Between a vacuum pump's iron body and its aluminium oil case we need a gasket, 3,000 a year. Both faces are milled flat, about 98 mm wide and 140 mm high. Positions are sideways and upward from the pump's bore axis, in mm; the faces run from −61 to 79 in height.

- Four M8 studs: ±36.5 at 70 and −51
- Exhaust window in the case: 56 × 12, centred at 0, 34. The body's pocket behind it reaches down to −17, and the case's wall must go on damming oil in it
- Oil feed 39, 17; filter return −12, −30; weep hole 0, −13

The case's face also has two open oil grooves, about 4.5 wide. One runs from 39, −35 up to the feed. The other goes from −20, 47.5 by way of −39, 47.5 and −39, −30 to the return. They must be closed and kept apart.

Expect hot mineral oil and 0.5 bar gauge. The gasket may set the case off by 1 mm at most.

Besides sealing the edge, this sheet is the lid of two oil grooves, so it has to stay flat across 4.5 mm gaps while the studs squeeze it. Soft rubber would press into the grooves and narrow them. Aramid paper holds its shape and stands hot oil. At 0.8 mm it makes up for small unevenness in the milled faces and stays within the 1 mm allowed.

Pressure pushes the case away with at most 0.05 × 98 × 140 = 690 N, or 172 N a stud, which is little for M8.

The outline follows the faces, and the window matches the case's, so the sill remains closed below it. Studs, feed, return and weep all get the same 9 mm hole. It clears the studs and is wider than the oil ways, so a slight shift blocks nothing.

At least 5 mm of sheet lies between window and grooves, and 4.5 mm between the upper stud holes and the edge. A steel-rule die cuts all of it in one stroke.

The part in CadQuery (millimetres):

```python
"""Case gasket."""

import cadquery as cq

FLANGE_HALF = 49
FLANGE_LOW = -61
FLANGE_HIGH = 79
STUDS = [(y, z) for z in (70, -51) for y in (-36.5, 36.5)]
CHEST_W = 56
SILL = 28
WINDOW_H = 12
FEED = (39, 17)
RETURN = (-12, -30)  # the filter's oil goes back to the pump here
GASKET = 0.8
WEEP = (0, -13)


def case_window():
    return (
        cq.Workplane("XY")
        .center(0, SILL + WINDOW_H / 2)
        .rect(CHEST_W, WINDOW_H)
        .extrude(GASKET)
        .edges("|Z")
        .fillet(5)
    )


holes = (
    cq.Workplane("XY")
    .pushPoints([*STUDS, FEED, RETURN, WEEP])
    .circle(4.5)
    .extrude(GASKET)
)

result = (
    cq.Workplane("XY")
    .center(0, (FLANGE_LOW + FLANGE_HIGH) / 2)
    .rect(2 * FLANGE_HALF, FLANGE_HIGH - FLANGE_LOW)
    .extrude(GASKET)
    .edges("|Z")
    .fillet(5)
    .cut(case_window())
    .cut(holes)
)
```
